- Front of a battery drawer in the side of a low robot; it closes the opening and is what the hand pulls.
- Datum: the opening's middle, heights from the floor, on the wall's outer face.
- Opening: 306 mm wide from 37 to 104 mm high, then 272 mm wide up to 251 mm. For the drawer's support roller, the middle 56 mm are open down to the wall's foot, 25 mm high.
- Drawer: four M5 threads, ±90 mm from the middle, at heights of 61 and 93 mm. The drawer's front lip ends at 105 mm.
- Two quarter-turn latches with 19 mm bodies, ±112 mm from the middle, 205 mm high.
- Behind the door, 38 mm is free before the battery stop.
- A hand pulls with up to 150 N to free the drawer's plug.
- Visible, wiped and knocked by passing carts. We need 150 a year.

A flat plate does this job, so I laser cut it from aluminium 5052-H32, countersink it and powder coat it. It lies on the wall and measures 310 x 222 mm, which laps the opening by 2 mm at the sides low down, 19 mm higher up, and 4 mm at top and bottom. Only the roller's notch stays open below the door, from 25 to 33 mm.

The screws settle the thickness. An M5 countersink is 2.85 mm deep, which would leave a knife edge in 3 mm sheet; 4 mm leaves a proper land.

The grip is an upright slot of 36 x 136 mm, so nothing stands out to catch a cart. It starts at 106 mm, which keeps the edge of the drawer's lip 1 mm below it, and fingers have 38 mm behind it. A pull of 150 N at its middle, 174 mm high, bends the plate over the upper screws by 150 × 0.081 = 12.2 N m, or 15 MPa across the full width. Fingers pull on the slot's edges, which the laser leaves square, so they are rounded to 1 mm on both faces before coating.

The latch holes are cut at 19.5 mm. Powder coat of about 0.1 mm a side takes them to 19.3 mm, which leaves the 19 mm bodies 0.3 mm of play; holes of 19.2 mm would close to 19.0 mm and leave none.

The part in CadQuery (millimetres):

```python
"""Battery door."""

import cadquery as cq

CLEARANCE = {3: 3.4, 4: 4.5, 5: 5.5, 6: 6.6, 8: 9, 12: 12.2}
SUNK_HEAD = {4: (8.96, 2.5), 5: (11.2, 3)}  # head, key
SLIDE_Z = 77
DOOR, DOOR_T, DOOR_Z = (310, 222), 4, 144
DRAWER_SCREWS = [(y, z) for y in (-90, 90) for z in (SLIDE_Z - 16, SLIDE_Z + 16)]
LATCH_AT = (112, 205)
LATCH_D, LATCH_PLAY = 19, 0.5  # the play is before coating, which takes about 0.2
GRIP, GRIP_AT = (36, 136), (12, 174)  # the upright slot: width and height; its middle, 12 mm to one side of the door's
GRIP_EDGE = 1  # the slot's edges are rounded for the fingers, on both faces


def both(*spots):
    """Each spot on the left and on the right."""
    return [(side * x, *rest) for x, *rest in spots for side in (-1, 1)]


def capsule(width, length, x=0, y=0):
    """A slot through the door, upright, by its overall size."""
    return (
        cq.Workplane("YZ", origin=(-DOOR_T, x, y))
        .slot2D(length, width, 90)
        .extrude(DOOR_T)
    )


door = (
    cq.Workplane("YZ", origin=(-DOOR_T, 0, DOOR_Z))
    .rect(*DOOR)
    .extrude(DOOR_T)
    .edges("|X")
    .fillet(6)
    .cut(capsule(*GRIP, *GRIP_AT))
)

around_grip = cq.selectors.BoxSelector(
    (-DOOR_T - 1, GRIP_AT[0] - GRIP[0] / 2 - 1, GRIP_AT[1] - GRIP[1] / 2 - 1),
    (1, GRIP_AT[0] + GRIP[0] / 2 + 1, GRIP_AT[1] + GRIP[1] / 2 + 1),
    boundingbox=True,
)
door = door.faces("<X or >X").edges(around_grip).fillet(GRIP_EDGE)

# holes for ISO 10642 screws, then the latches
door = (
    door.faces("<X")
    .workplane(origin=(0, 0, 0))
    .pushPoints(DRAWER_SCREWS)
    .cskHole(CLEARANCE[5], SUNK_HEAD[5][0], 90)
    .faces("<X")
    .workplane(origin=(0, 0, 0))
    .pushPoints(both(LATCH_AT))
    .hole(LATCH_D + LATCH_PLAY)
)

result = door
```
